Leads and connectors lie on the flat right side of a robot's upper arm. They need a cover against dust, spatter and knocks, which fitters take off for service.

Datum: shoulder axis at (0, 0), elbow axis at (325, 0), z outward from the arm's face. The face is bounded by radius 62 round the shoulder and 56 round the elbow. A straight edge joins them on the +y side. On the −y side it is hollowed by 121 mm radii about (86, −166) and (254, −163).

M4 threads are at (70, 0) and (268, 0). A foam ring, 1.5 mm thick and 3 wide, lies along the edge and should be squeezed to 1 mm. The leads need 25 mm of height over the middle of both hubs. Nothing may stand beyond z 47. Expect 200 a year, in the arm's white.

A thin, domed shell with a smooth painted outside is a moulding job, and ABS takes both knocks and paint well.

The wall is 2.5 mm. The dome rises to 33 mm, which leaves about 30 mm inside over the hubs and stays 14 mm short of the limit. Its sides lean in from the rim upward, so the shell leaves a plain two-part mould without slides.

Two pillars, 10 mm across at the foot, stand on the arm's face and take the screws' force. The rim ends 1 mm above that face, so the pillars, not the fitter's hand, set the foam's squeeze to 1 mm. The screws are turned to 0.4 N m at most: that is about 500 N on the 22.6 mm² of plastic under each head, or 22 MPa, where ABS yields at about 40. The 3 N m usual for an M4 screw in metal would crush it. The screw heads lie in holes 7.6 mm wide and 7 deep, where nothing can catch on them. The rim is flush with the edge of the arm's face, so that cover and arm run on as one surface.

The model, in FreeCAD:

```python
"""Right arm cover."""

import math
import FreeCAD as App
import Part
from FreeCAD import Vector

CLEAR = {3: 3.4, 4: 4.5, 5: 5.5, 6: 6.6, 8: 9, 10: 11}


def polar(r, angle, x=0, y=0):
    return x + r * math.cos(math.radians(angle)), y + r * math.sin(math.radians(angle))


UPPER_ARM = 325
GASKET = 1
COVER_WALL, PILLAR, SINK = 2.5, (10, 11.5), (7.6, 7)
CHEEK_OUT = 78
ARM = [(0, 0, 63), (UPPER_ARM, 0, 57), (254, 163, -120), (86, 166, -120)]
ARM_DOME = [(CHEEK_OUT + GASKET, 1), (90, 4.5), (100, 12), (107, 22), (111, 35)]  # z from the arm's middle, which lies CHEEK_OUT below its face; inset
ARM_COVER_SPOTS = [(70, 0), (268, 0)]


def tangents(circles, inset=0.0):
    """For each circle (x, y, r) of a band laid anticlockwise round them, where the band meets and leaves it. A negative r is a hollow."""
    circles = [(x, y, r - inset) for x, y, r in circles]
    spans = []
    for (x0, y0, r0), (x1, y1, r1) in zip(circles, circles[1:] + circles[:1]):
        normal = math.degrees(math.atan2(y1 - y0, x1 - x0) - math.acos(round((r0 - r1) / math.hypot(x1 - x0, y1 - y0), 12)))
        spans.append((polar(r0, normal, x0, y0), polar(r1, normal, x1, y1), normal))
    arcs = []
    for (x, y, r), before, after in zip(circles, spans[-1:] + spans, spans):
        turn = (after[2] - before[2]) % 360 if r > 0 else -((before[2] - after[2]) % 360)
        arcs.append((before[1], polar(r, before[2] + turn / 2, x, y), after[0]))
    return arcs


def outline(circles, inset=0.0, z=0.0):
    """A wire of arcs of the circles and their common tangents, at height z."""
    arcs = [[Vector(x, y, z) for x, y in arc] for arc in tangents(circles, inset)]
    edges = []
    for (start, middle, end), following in zip(arcs, arcs[1:] + arcs[:1]):
        edges.append(Part.Arc(start, middle, end).toShape())
        edges.append(Part.LineSegment(end, following[0]).toShape())
    return Part.Wire(edges)


def lofted(circles, rows):
    """An outline carried smoothly through rows of (z, inset)."""
    return Part.makeLoft([outline(circles, inset, z) for z, inset in rows], True, False, False, 8)


def eased(rows, count=14):
    """Rows at even steps, on curves through the given ones that never overshoot them."""
    steps = [math.dist(a, b) for a, b in zip(rows, rows[1:])]
    rates = [[(v - u) / h for u, v in zip(a, b)] for a, b, h in zip(rows, rows[1:], steps)]
    slopes = [rates[0], *([2 * p * q / (p + q) if p * q > 0 else 0 for p, q in zip(a, b)] for a, b in zip(rates, rates[1:])), rates[-1]]
    even = []
    for i in range(count):
        s, k = i * sum(steps) / (count - 1), 0
        while k < len(steps) - 1 and s > steps[k]:
            s, k = s - steps[k], k + 1
        t, h = s / steps[k], steps[k]
        even.append([(1 + 2 * t) * (1 - t) ** 2 * a + t * (1 - t) ** 2 * h * p + t * t * (3 - 2 * t) * b + t * t * (t - 1) * h * q for a, b, p, q in zip(rows[k], rows[k + 1], slopes[k], slopes[k + 1])])
    return even


def dome_rows(dome):
    """A cover's outside as rows (z, inset); z = 0 is the face that its pillars stand on."""
    return [(z - dome[0][0] + GASKET, inset) for z, inset in eased(dome, 9)]


def screw_sink(top, spot):
    return Part.makeCone(SINK[0] / 2, (SINK[0] + 0.4) / 2, SINK[1], Vector(*spot, top - SINK[1]))


def make_cover(circles, dome, spots):
    rows, inner = dome_rows(dome), []
    top = rows[-1][0]
    for k, (z, inset) in enumerate(rows):
        (z0, i0), (z1, i1) = rows[max(k - 1, 0)], rows[min(k + 1, len(rows) - 1)]
        slope = math.atan2(i1 - i0, z1 - z0)
        inner.append((z - COVER_WALL * math.sin(slope), inset + COVER_WALL * math.cos(slope)))
    inner[-1] = (top - COVER_WALL, inner[-1][1])
    cover = lofted(circles, rows).cut(lofted(circles, inner))
    for spot in spots:  # pillars that take the screws' load
        foot = Vector(*spot, 0)
        pillar = Part.makeCone(PILLAR[0] / 2, PILLAR[1] / 2, top - 1.5, foot)
        hole = Part.makeCone((CLEAR[4] + 0.5) / 2, CLEAR[4] / 2, top - SINK[1], foot)
        cover = cover.fuse(pillar).removeSplitter()
        cover = cover.cut(screw_sink(top, spot)).cut(hole)
    return cover.Solids[0]


def make_left_arm_cover():
    return make_cover(ARM, ARM_DOME, ARM_COVER_SPOTS)


result = make_left_arm_cover().mirror(Vector(0, 0, 0), Vector(0, 1, 0))
Part.show(result)
```
